Shoulder cap, 16,000 a year, for a printed metal robot. It closes the top of the torso and carries the head.

Take the middle of the torso's top as zero, y forward. The torso is 46 wide, its back at y −14, its sides end at y 14 and the breast is at y 19.3; its top edges are rounded by 0.45. Ledges just inside carry slots for 3 mm tabs at (±22.4, 0), (±11.4, 16.2) and (±11.5, −13.4).

The neck collar, 25.7 wide and 20 deep, stands centred at z 4.3. It has four tabs, 3 wide and 0.25 thick, at (±12.7, 0) and (0, ±9.9), which fold inward beneath. People will lift the robot by its head, so about 1 N hangs on this joint. The surface is seen from all round.

The cap has to bridge from a five-sided torso to a level seat for the collar in only 4.3 mm of height. A shallow draw in 0.25 mm DC01 does that in one piece, with pierced slots and no corner seams.

Its rim is set in 0.45 from the torso's flat walls, so it lands where the torso's rounded edge has become flat. A lip 0.3 high stands upright there. Five facets then slope up to a flat top 27.5 wide, which leaves 0.9 mm of level metal on each side of the collar. Edges of R1.2 let the sheet flow and keep the print from cracking.

Six tabs, one over each torso slot, fold inward under the ledges. They share the 1 N lift, so none carries much. Four slots in the flat, 0.5 × 3.3, take the collar's tabs with 0.15 to spare at each end.

The part in CadQuery (millimetres):

```python
"""Shoulder cap."""

from math import atan2, cos, degrees, radians, sin, tan
import cadquery as cq

TIN = 0.25
BEND = 0.2  # inside radius of its folds
TAB_W, TAB_REACH = 3, 1.5
SLOT_SIDE, SLOT_END = 0.125, 0.15  # room round a tab in its slot
NECK_W = 25.7
NECK_D = 20
TORSO_W, BACK_Y, CHEST_Y, BREAST_Y = 46, -14, 14, 19.5
TORSO_TOP_Z = 106
CAP_TOP_Z = 110.3
CAP_INSET, CAP_LIP, CAP_EDGE_R = 0.45, 0.3, 1.2
CAP_FLAT_W, CAP_FLAT_BACK, CAP_FLAT_CHEST = 27.5, -10.6, 9.3
SIDE = TORSO_W / 2
CHEST_ANGLE = degrees(atan2(BREAST_Y - CHEST_Y, SIDE))
X, Y, Z = cq.Vector(1, 0, 0), cq.Vector(0, 1, 0), cq.Vector(0, 0, 1)


def polar(r, angle, centre=(0, 0)):
    return centre[0] + r * cos(radians(angle)), centre[1] + r * sin(radians(angle))


def bent_strip(width, straight, length, t=TIN, r=BEND, corner=0.5):
    centre = (r, straight)
    tip = r + length
    return (
        cq.Workplane("XY")
        .lineTo(0, straight)
        .threePointArc(polar(r, 135, centre), (r, straight + r))
        .lineTo(tip, straight + r)
        .lineTo(tip, straight + r + t)
        .lineTo(r, straight + r + t)
        .threePointArc(polar(r + t, 135, centre), (-t, straight))
        .lineTo(-t, 0)
        .close()
        .extrude(width / 2, both=True)
        .faces(">X")
        .edges("|Y")
        .fillet(corner)
    )


def tab(seat, width=TAB_W, grip=TIN, reach=TAB_REACH):
    """A tab that is folded over what lies within grip of its root."""
    root, out, over = seat
    place = cq.Location(cq.Plane(root, over, over.cross(out)))
    return cq.Workplane(obj=bent_strip(width, grip - BEND, reach).val().moved(place))


def both_sides(half):
    return [*half, *((-x, y) for x, y in reversed(half) if x)]


def torso_plan(inset=0, side=SIDE, back=BACK_Y, chest=CHEST_Y):
    slope, drop = tan(radians(CHEST_ANGLE)), inset / cos(radians(CHEST_ANGLE))
    return both_sides([(side - inset, back + inset), (side - inset, chest + inset * slope - drop), (0, chest + side * slope - drop)])


def chest_point(x, inset, z):
    """A point on a face of the chest, and the way out there."""
    out = cq.Vector(*polar(1, 90 - CHEST_ANGLE * x / abs(x)), 0)
    return cq.Vector(x, BREAST_Y - abs(x) * tan(radians(CHEST_ANGLE)), z) - out * inset, out


def front_walls(inset, z):
    """The middles of the two sides and the two faces of the chest."""
    return [*((cq.Vector(s * (SIDE - inset), 0, z), X * s) for s in (-1, 1)), *(chest_point(s * SIDE / 2, inset, z) for s in (-1, 1))]


CAP_FRONT_SEATS = [(point, Z * -1, out * -1) for point, out in front_walls(CAP_INSET + TIN, 0)]
CAP_BACK_SEATS = [(cq.Vector(s * SIDE / 2, BACK_Y + CAP_INSET + TIN, 0), Z * -1, Y) for s in (-1, 1)]


def cap_form(inset):
    """Five facets and a lip, grown by the edge radius from a sharp core."""
    rim, flat = torso_plan(CAP_INSET + CAP_EDGE_R), torso_plan(0, CAP_FLAT_W / 2, CAP_FLAT_BACK, CAP_FLAT_CHEST)
    sections = [
        cq.Wire.makePolygon([cq.Vector(x, y, z) for x, y in plan], close=True)
        for plan, z in ((rim, -CAP_EDGE_R), (rim, CAP_LIP), (flat, CAP_TOP_Z - TORSO_TOP_Z - CAP_EDGE_R))
    ]
    core = cq.Workplane(obj=cq.Solid.makeLoft(sections, True))
    upper = cq.Workplane("XY").box(2 * TORSO_W, 2 * TORSO_W, 20, centered=(True, True, False))
    return core.shell(CAP_EDGE_R - inset).union(core).intersect(upper)


def cap_holes(deep=0.3):
    """The room for the tabs of the neck in the top of the cap."""
    across, along = TIN + 2 * SLOT_SIDE, TAB_W + 2 * SLOT_END
    base = cq.Workplane("XY", origin=(0, 0, CAP_TOP_Z - TORSO_TOP_Z - TIN - deep))
    sides = base.rarray(NECK_W - TIN, 1, 2, 1).rect(across, along).extrude(TIN + 2 * deep)
    ends = base.rarray(1, NECK_D - TIN, 1, 2).rect(along, across).extrude(TIN + 2 * deep)
    return sides, ends


cap = cap_form(0).cut(cap_form(TIN))
for seat in CAP_FRONT_SEATS + CAP_BACK_SEATS:
    cap = cap.union(tab(seat))
for holes in cap_holes():
    cap = cap.cut(holes)

result = cap
```
